Lid for the motor housing at the base of a robotic thumb. Coordinates (x, z) in the housing's rim plane; mm.
- Rim: corners (50, −1.5) rounded 0.8, (90.5, 77.5), (146, 87) rounded 15.5, and (107.5, 8) rounded 12. The inner side is an arc through (77, 39), the outer one an arc through (129, 38); the other two are straight. Walls 4 thick.
- M2 inserts in 9.5 mm towers, level with the rim, at (77.5, 16) and (124.5, 65.5).
- Motor: 12 wide, 24 long, top 6 below the rim, gearbox face at (109.5, 39.5), shaft pointing down and 18° toward +x. The lid must hold it down.
- Its spool, 18 across, turns 2 to 9 past the gearbox and comes to 2 below the rim.
- The spool's 6 mm journal, its axis 11 below the rim, lies in an open saddle, 12.4 to 15.4 past the gearbox; keep it in.
- From 9.4 to 12.4 the journal winds a check cord, in a chamber 12 wide; shut it, so that the slack stays inside. The walls of saddle and chamber end 7 below the rim.
- The string lifts the motor with up to 12 N.
- The closed thumb comes to 8.6 in front of the rim.

With 12 N to hold and two screws to hold it, a plain slab does the work. I print it in PLA, lying on its flat outer face, so that everything that fits into the housing comes out on top.

A post 9 × 16 mm reaches down 6 mm onto the motor, and a cap closes the saddle over the journal and the cord's chamber beside it. The outline follows the housing's rim. A raised step, 1 mm high, fits inside the walls with 0.3 mm of play and locates the lid; it runs only between the two towers, which stand level with the rim and would block it.

The lid is 8.6 mm thick, so the closed thumb just touches it. Its edge is upright for 1.5 mm, then slopes inward. The M2 × 8 screws are sunk, with their heads seated 4 mm from the rim, which leaves 4 mm of thread in the inserts. Their holes are cleared with a drill after printing.

CAD program (CadQuery, mm):

```python
"""Thumb cover. The housing's rim plane is y = -20; the cover's outside looks toward -y, and what fits into the housing points toward +y."""

import math
import cadquery as cq

PLAY = 0.3  # between printed faces
SNUG = 0.1  # a side, round a motor
FAR = 300  # length of a cut that goes right through
N20_H = 10
JOURNAL_D = 6  # stub of the motor's spool: it runs in a saddle, which shares the side load with the gearbox
SADDLE_D = JOURNAL_D + 2 * SNUG
M2, M3 = 2, 3
FIXING = {M2: (2.4, 4.4, 3, 4), M3: (3.4, 6.5, 4, 5)}
RIM = -20
SPOOL_W = 7
SPOOL_GAP = 2
SPOOL_JOURNAL = 6
SPOOL_STOP = SPOOL_GAP + SPOOL_W + 0.4
CORD_ROOM = 12
CORD_ROOM_L = 3
SADDLE_Z, SADDLE_END = SPOOL_STOP + CORD_ROOM_L, SPOOL_STOP + SPOOL_JOURNAL
SADDLE_TOP = 1 - N20_H / 2
PAD = (9, 16)  # presses a motor into its pocket
CAP_HALF = CORD_ROOM / 2 + 1.2  # a cap shuts each cord's chamber, and holds the journal in its saddle
THUMB_INNER = [(50, -1.5), (77, 39), (90.5, 77.5)]
THUMB_OUTER = [(146, 87), (129, 38), (107.5, 8)]
THUMB_CORNERS = (15.5, 12)
THUMB_POINT_R = 0.8  # a bead can't lay a sharp point
THUMB_WALL = 4
THUMB_TOWERS, THUMB_TOWER_D = [(77.5, 16), (124.5, 65.5)], 9.5
THUMB_MOTOR_AT, THUMB_MOTOR_Y, THUMB_MOTOR_LEAN = (109.5, 39.5), -9, 18
THUMB_COVER = [(0, 0), (1.5, 0), (2.8, 0.7), (7.7, 7), (8.4, 8.2), (8.6, 9.5)]  # (height, inset)
THUMB_COVER_SEAT, THUMB_PILOT = 4, 1


def at_motor(part):
    """Puts a part drawn in the motor's frame in its place."""
    x, z = THUMB_MOTOR_AT
    return part.rotate((0, 0, 0), (0, 1, 0), 180 - THUMB_MOTOR_LEAN).translate((x, THUMB_MOTOR_Y, z))


def face_on(y):
    """The plane at y, drawn in (x, z); it looks toward the viewer."""
    return cq.Plane.named("XZ", (0, y, 0))


def block(x, y, z):
    """A box between three pairs of limits."""
    return (
        cq.Workplane()
        .box(x[1] - x[0], y[1] - y[0], z[1] - z[0], centered=False)
        .translate((x[0], y[0], z[0]))
    )


def motor_pad(reach):
    """The post of a cover that bears on an N20."""
    return block((-PAD[0] / 2, PAD[0] / 2), (-N20_H / 2 - reach, -N20_H / 2), (-0.5 - PAD[1], -0.5))


def journal_cap(reach):
    """The post of a cover that shuts a check cord's chamber; its tongue goes into the saddle, over the journal."""
    half = SADDLE_D / 2 - PLAY
    cap = block((-CAP_HALF, CAP_HALF), (-reach, SADDLE_TOP - PLAY), (SPOOL_STOP + SNUG, SADDLE_END))
    tongue = block((-half, half), (-reach, -SADDLE_D / 2), (SADDLE_Z + PLAY, SADDLE_END - PLAY))
    return cap.union(tongue)


def inward(start, end):
    """The direction into the thumb from a straight side; the outline runs clockwise."""
    return (end - start).normalized().cross(cq.Vector(0, 0, 1))


def meet(start, end, inset, centre, radius, near):
    """Where a straight side, moved in by inset, meets a circle: the point closest to near."""
    along = (end - start).normalized()
    foot = start + inward(start, end) * inset + along * (centre - start).dot(along)
    half = along * math.sqrt(radius**2 - (centre - foot).Length ** 2)
    return min((foot - half, foot + half), key=lambda p: (p - near).Length)


def middle(centre, start, end):
    """The middle of the shorter arc from start to end."""
    return centre + (start + end - centre * 2).normalized() * (start - centre).Length


def thumb_outline(y, inset=0):
    """The thumb's outline at y, moved in by inset."""
    inner = [cq.Vector(*p) for p in THUMB_INNER]
    outer = [cq.Vector(*p) for p in THUMB_OUTER]
    inner_arc = cq.Edge.makeThreePointArc(*inner)
    outer_arc = cq.Edge.makeThreePointArc(*outer)
    inner_c, inner_r = inner_arc.arcCenter(), inner_arc.radius()
    outer_c, outer_r = outer_arc.arcCenter(), outer_arc.radius()
    top, bottom = (inner[-1], outer[0]), (outer[-1], inner[0])

    # the sharp corner, between the inner arc and the top
    corner = meet(*top, inset, inner_c, inner_r + inset, inner[-1])

    # the two round corners, at the ends of the outer arc
    r1, r2 = THUMB_CORNERS
    c1 = meet(*top, r1, outer_c, outer_r - r1, outer[0])
    c1_start = c1 - inward(*top) * (r1 - inset)
    c1_end = c1 + (c1 - outer_c).normalized() * (r1 - inset)
    c2 = meet(*bottom, r2, outer_c, outer_r - r2, outer[-1])
    c2_start = c2 + (c2 - outer_c).normalized() * (r2 - inset)
    c2_end = c2 - inward(*bottom) * (r2 - inset)

    # the point
    reach = inset + THUMB_POINT_R
    tip = meet(*bottom, reach, inner_c, inner_r + reach, inner[0])
    tip_start = tip - inward(*bottom) * THUMB_POINT_R
    tip_end = tip + (inner_c - tip).normalized() * THUMB_POINT_R

    return (
        cq.Workplane(face_on(y))
        .moveTo(tip_end.x, tip_end.y)
        .threePointArc(middle(inner_c, tip_end, corner), corner)
        .lineTo(c1_start.x, c1_start.y)
        .threePointArc(middle(c1, c1_start, c1_end), c1_end)
        .threePointArc(middle(outer_c, c1_end, c2_start), c2_start)
        .threePointArc(middle(c2, c2_start, c2_end), c2_end)
        .lineTo(tip_start.x, tip_start.y)
        .threePointArc(middle(tip, tip_start, tip_end), tip_end)
        .close()
    )


def prism(inset, y0, y1):
    """The thumb's outline, from y0 back to y1."""
    return thumb_outline(y0, inset).extrude(y0 - y1)


clear, counterbore, _, _ = FIXING[M2]
sections = [thumb_outline(RIM - height, inset).val() for height, inset in THUMB_COVER]
cover = cq.Workplane(obj=cq.Solid.makeLoft(sections, True))

# pilot, between the towers
(_, low), (_, high), gap = *THUMB_TOWERS, THUMB_TOWER_D / 2 + PLAY
pilot = prism(THUMB_WALL + PLAY, RIM, RIM + THUMB_PILOT).intersect(
    block((0, FAR), (RIM, 0), (low + gap, high - gap))
)
cover = cover.union(pilot)

cover = cover.union(at_motor(motor_pad(THUMB_MOTOR_Y - N20_H / 2 - RIM)))
cover = cover.union(
    at_motor(journal_cap(THUMB_MOTOR_Y - RIM)).intersect(prism(THUMB_WALL + PLAY, RIM, 0))
)

for d, y in ((clear, RIM), (counterbore, RIM - THUMB_COVER_SEAT)):
    cover = cover.cut(
        cq.Workplane(face_on(y)).pushPoints(THUMB_TOWERS).circle(d / 2).extrude(y - (RIM - 20))
    )

result = cover
```
